An overhung worm with a 10 mm bore drives a wheel beside it at up to 160 rpm, and needs a shaft that links it to a coupling. Along the shaft from the wheel's centreline, the worm covers x = -27 to 26.8, with parallel 2.5 mm cross holes for spring pins at -24 and 12, two 6900 bearings (10 mm bore) 27 to 39, and an angular-contact 7000 pair (10 mm bore) 72 to 88, whose inner rings must be clamped within the room up to 104, where the coupling's 8 mm clamp bore begins and runs to 115; a fixed 12 mm pin crosses at x = 49.5, its axis 12.4 mm from the shaft's. At stall the worm takes 3.4 N m, 1.2 kN along the axis at 14.5 mm radius and 440 N away from the wheel, both at x = 0; the shaft works in open air, stays in place for 150 °C bakes, and is made 60 times a year.

Bending decides the material. It peaks midway along the 6900s, at x = 33: 440 x 33 + 1,200 x 14.5 = 32,000 N mm, which on a 10 mm section is at least 32,000/98 = 325 MPa. 304L would yield there; 17-4PH has reserve and doesn't rust.

A 12 mm collar from x = 39 to 72 gives both sets of bearings a shoulder. It can hardly be larger, as it passes the fixed pin by 12.4 - 6 - 6 = 0.4 mm. The shaft stays 10 mm thick to x = 97, for an M10 x 0.75 lock nut that clamps the pair against the collar, and ends in an 8 mm stub for the coupling.

Under the worm it is 9.97 mm, so that the 6900s slide freely to their seats. Two 2.5 mm cross holes take spring pins that hold the worm. As the shaft turns, the hole at x = 12 passes through the plane of bending, with a nominal 22,700/56 = 405 MPa, which 17-4PH also bears.

The shaft is turned, its seats are ground in one holding, and it is passivated.

The part in FreeCAD (millimetres):

```python
"""Worm shaft. It lies along z, which is the brief's x; z = 0 is the wheel's centreline."""

import math

import FreeCAD as App
import Part
from FreeCAD import Vector

EDGE = 0.5
FIT = 0.03
WORM_X0 = -27
PIN_XS = (-24, 12)
PIN_D = 2.5
PIN_ANGLE = 110
SHAFT_D = 10
SHAFT_COLLAR = 12
STUB_D = 8
SHAFT_X1 = 115
NUT_H = 8
BEARING_W = 6
BEARING_XS = (27, 33)
THRUST_W = 8
THRUST_XS = (72, 80)
COLLAR_X, NUT_X = BEARING_XS[1] + BEARING_W, THRUST_XS[1] + THRUST_W
STUB_X = NUT_X + NUT_H + 2
PIN_DIR = Vector(math.cos(math.radians(PIN_ANGLE)), math.sin(math.radians(PIN_ANGLE)), 0)
PINS = [Part.makeCylinder(PIN_D / 2, 2 * SHAFT_D, Vector(0, 0, x) - PIN_DIR * SHAFT_D, PIN_DIR) for x in PIN_XS]


def turned(*points):
    """A section of (radius, z) points, revolved."""
    section = [Vector(radius, 0, z) for radius, z in points]
    face = Part.Face(Part.makePolygon(section + section[:1]))
    return face.revolve(Vector(0, 0, 0), Vector(0, 0, 1), 360)


r, nose, collar, stub = SHAFT_D / 2, (SHAFT_D - FIT) / 2, SHAFT_COLLAR / 2, STUB_D / 2
shaft = turned((0, WORM_X0), (nose - EDGE, WORM_X0), (nose, WORM_X0 + EDGE), (nose, BEARING_XS[0]), (r, BEARING_XS[0]), (r, COLLAR_X),
               (collar, COLLAR_X), (collar, THRUST_XS[0]), (r, THRUST_XS[0]), (r, STUB_X - 1), (stub, STUB_X), (stub, SHAFT_X1 - EDGE),
               (stub - EDGE, SHAFT_X1), (0, SHAFT_X1))
for pin in PINS:
    shaft = shaft.cut(pin)

result = shaft
Part.show(result)
```
